A servo has to be bolted in line with a ball screw, behind a coupling housing. Design the adapter between them, 1,500 a year.

Positions are from the screw's axis, and x from the housing's end face toward the motor. The housing is 64 mm wide, from 42.5 mm below the axis to 30 mm above, with a 44 mm bore. It is 46 mm long, and four M4 × 65 screws must pass through it into threads 10.5 mm deep beyond, at (±26.5, 15.5) and (±15.5, −26.5). A 4 mm dowel 35 mm below the axis sets the angle.

The motor has a pilot 50 × 3 mm, a 7.5 mm flange with M4 × 16 screws on a 70 mm circle at 45 degrees, and a shaft 30 mm long. The shaft must stay 2 mm clear of the screw's end at x −17.5. Its 30 mm coupling hub reaches from x −5.5 to 5.5. Peak torque is 1.91 N m; the motor weighs 1.2 kg.

The plate's job is to keep two shafts in line, so it is milled from 6061-T6 bar in two set-ups and anodised. A spigot 43.96 mm across and 3 mm long centres it in the housing. On the other face, a 50 H7 recess 4 mm deep takes the motor's pilot with 1 mm to spare.

At 16 mm thick it puts the shaft's end at x −14, 3.5 mm from the screw. The 36 mm bore clears the coupling hub by 3 mm all round.

The long screws' heads sink 6 mm, under the motor's flange. The 10 mm below them and the 46 mm housing leave 9 mm of thread beyond. The upper two counterbores leave 1.5 mm to the plate's sides.

The motor's own screws get M4 threads 10 mm deep, of which they use 8.5 mm. The dowel is pressed into a 3.98 mm hole. Torque and weight are small for this section.

CAD program (CadQuery, mm):

```python
"""Motor plate. x = 0 is the housing's end face; z = 0 is the user's table, 43 mm below the screw's axis."""

import math
import cadquery as cq

CLEAR = {2: 2.2, 2.5: 2.9, 3: 3.4, 4: 4.5, 5: 5.5}  # clearance drills
PITCH = {2: 0.4, 2.5: 0.45, 3: 0.5, 4: 0.7, 5: 0.8, 6: 1, 8: 1.25}  # metric coarse
CBORE_D = 8
DOWEL_D = 4
DOWEL_L = 12
DOWEL_GRIP = 0.02
REAM_STOCK, REAM_ROOM = 0.2, 1
LEAD_IN = 0.5
AXIS_Z = 43
BLOCK_Z0 = 0.5  # underside of housing and plate, clear of the user's table
HOUSING_W, HOUSING_TOP = 64, 73
HOUSING_BORE, PILOT_PLAY = 44, 0.04
TIE_SCREWS = [(side * y, z) for y, z in ((26.5, 15.5), (15.5, -26.5)) for side in (-1, 1)]
TIE_CBORE = 6
CLOCK_DOWEL = (0, 8)
PLATE_T, PLATE_EDGE = 16, 0.5
PLATE_SPIGOT, PLATE_BORE, PLATE_RECESS, MOTOR_THREAD = 3, 36, 4, 10
MOTOR_PILOT_D = 50
MOTOR_PCD = 70
MOTOR_SCREWS = [(MOTOR_PCD / 2 * math.cos(math.radians(a)), MOTOR_PCD / 2 * math.sin(math.radians(a))) for a in (45, 135, 225, 315)]


def tap_drill_depth(size, depth):
    return depth + 3 * PITCH[size]


housing_side = cq.Workplane("YZ", origin=(0, 0, AXIS_Z))
motor_side = cq.Workplane("YZ", origin=(PLATE_T, 0, AXIS_Z))
dowel_mouth = cq.Workplane("ZY", origin=(0, *CLOCK_DOWEL))

plate = (
    cq.Workplane("YZ", origin=(0, 0, (BLOCK_Z0 + HOUSING_TOP) / 2))
    .rect(HOUSING_W, HOUSING_TOP - BLOCK_Z0)
    .extrude(PLATE_T)
    .edges("|X")
    .fillet(PLATE_EDGE)
    .copyWorkplane(housing_side)
    .circle((HOUSING_BORE - PILOT_PLAY) / 2)
    .extrude(-PLATE_SPIGOT)
    .faces("<X")
    .edges()
    .chamfer(LEAD_IN)
)

# H7 for the pilot of a 60 mm servo flange
plate = (
    plate.copyWorkplane(motor_side)
    .pushPoints([(0, 0)])
    .cboreHole(PLATE_BORE, MOTOR_PILOT_D, PLATE_RECESS)
    .faces(">X")
    .edges(cq.selectors.RadiusNthSelector(-1))
    .chamfer(LEAD_IN)
)

# blind tapped holes, with the tap drill's room beyond the thread
plate = (
    plate.copyWorkplane(motor_side)
    .pushPoints(MOTOR_SCREWS)
    .cboreHole(4 - PITCH[4], 4, MOTOR_THREAD, tap_drill_depth(4, MOTOR_THREAD))
    .pushPoints(TIE_SCREWS)
    .cboreHole(CLEAR[4], CBORE_D, TIE_CBORE)
)

# blind reamed hole, with the pilot drill's room beyond the reamer
ream_d = DOWEL_D - DOWEL_GRIP
plate = (
    plate.copyWorkplane(dowel_mouth)
    .pushPoints([(0, 0)])
    .cskHole(ream_d, ream_d + 2 * LEAD_IN, 90, DOWEL_L / 2)
    .pushPoints([(0, 0)])
    .hole(DOWEL_D - REAM_STOCK, DOWEL_L / 2 + REAM_ROOM)
)

result = plate
```
